Each load wheel of a pallet truck hangs between two equal plates that swing about a pivot in the fork. A push rod turns them and so raises the fork. Design the plate, measured from the pivot.

- Pivot: a steel hub tube, 30 mm outside, joined to both plates.
- Wheel axle: 20 mm, 140 mm away. Its head is kept by an M6 screw 17.5 mm from the axle, toward the pivot.
- Rod pin: 22 mm, 35 mm away, at 112 degrees to the line from pivot to axle. It is headless and must not turn or slide in the plate.
- Loads a plate: 3.75 kN up at the axle, 16.7 kN from the rod.
- Sideways room: 16.5 mm between wheel and fork rib.
- The floor is 30 mm below the pivot at the lowest position; the fork's top is 55 mm above it.
- 1,200 a year.

Three holes in one plane, with all forces in that plane, call for a flat plate: 12 mm S355, laser cut. The outline wraps the three holes with radii of 21, 19 and 17 mm. That keeps it 9 mm off the floor and, with the rod pin at its highest, 3 mm under the fork's top.

The weakest section runs through the hub hole, with 6 mm of metal below it. There, 3.75 kN x 140 mm = 525 N m gives about 130 MPa, without counting the hub that is welded in. The rod pin bears about 70 MPa.

The axle and rod-pin holes are reamed in line through both plates after welding. An M6 hole takes the axle's screw. An M5 hole runs from the plate's edge to the rod pin, for a set screw that holds it.

CAD program (CadQuery, mm):

```python
"""Lever plate."""

import math
import cadquery as cq

LINK_PIN = 20
LEVER_L = 140
LEVER_ARM = 35
LEVER_LEAD = 22
LEVER_HUB = 30
LEVER_T = 12
ROD_PIN = 22
ROD_EYE = 17
KEEPER_OFF = 7.5
LEAD = 0.5


def polar(r, degrees, about=(0, 0)):
    return about[0] + r * math.cos(math.radians(degrees)), about[1] + r * math.sin(math.radians(degrees))


def hull(sketch, *circles):
    """An outline round circles (u, v, radius), given anticlockwise."""
    normals = [
        math.degrees(math.atan2(b[1] - a[1], b[0] - a[0]) - math.acos((a[2] - b[2]) / math.dist(a[:2], b[:2])))
        for a, b in zip(circles, circles[1:] + circles[:1])
    ]
    for k, (u, v, r) in enumerate(circles):
        first, sweep = normals[k - 1], (normals[k] - normals[k - 1]) % 360
        start, middle, end = (polar(r, first + sweep * f, (u, v)) for f in (0, 0.5, 1))
        sketch = sketch.lineTo(*start) if k else sketch.moveTo(*start)
        sketch = sketch.threePointArc(middle, end)
    return sketch.close()


def keeper(d, aim, about=(0, 0)):
    """Where the screw stands that keeps a pin from turning."""
    return polar(d / 2 + KEEPER_OFF, aim, about)


LEVER_AIM = 180

rod = polar(LEVER_ARM, 90 + LEVER_LEAD)
ROD_PIN_LOCK = cq.Plane(origin=(0, *rod), xDir=(1, 0, 0), normal=(0, *polar(1, 90 + LEVER_LEAD)))

plate = (
    hull(
        cq.Workplane("YZ", origin=(-LEVER_T / 2, 0, 0)),
        (0, 0, 21), (LEVER_L, 0, 19), (*rod, ROD_EYE),
    )
    .moveTo(0, 0).circle((LEVER_HUB + 0.3) / 2)
    .moveTo(*rod).circle(ROD_PIN / 2)
    .moveTo(LEVER_L, 0).circle(LINK_PIN / 2)
    .moveTo(*keeper(LINK_PIN, LEVER_AIM, (LEVER_L, 0))).circle(6 / 2)
    .extrude(LEVER_T)
)

# lead-ins of the two pin holes, on both faces
plate = (
    plate.edges("%CIRCLE")
    .filter(lambda e: round(2 * e.radius(), 3) in (LINK_PIN, ROD_PIN))
    .chamfer(LEAD)
)

plate = plate.cut(cq.Workplane(ROD_PIN_LOCK).circle(2.5).extrude(ROD_EYE + 1))  # M5

result = plate
```
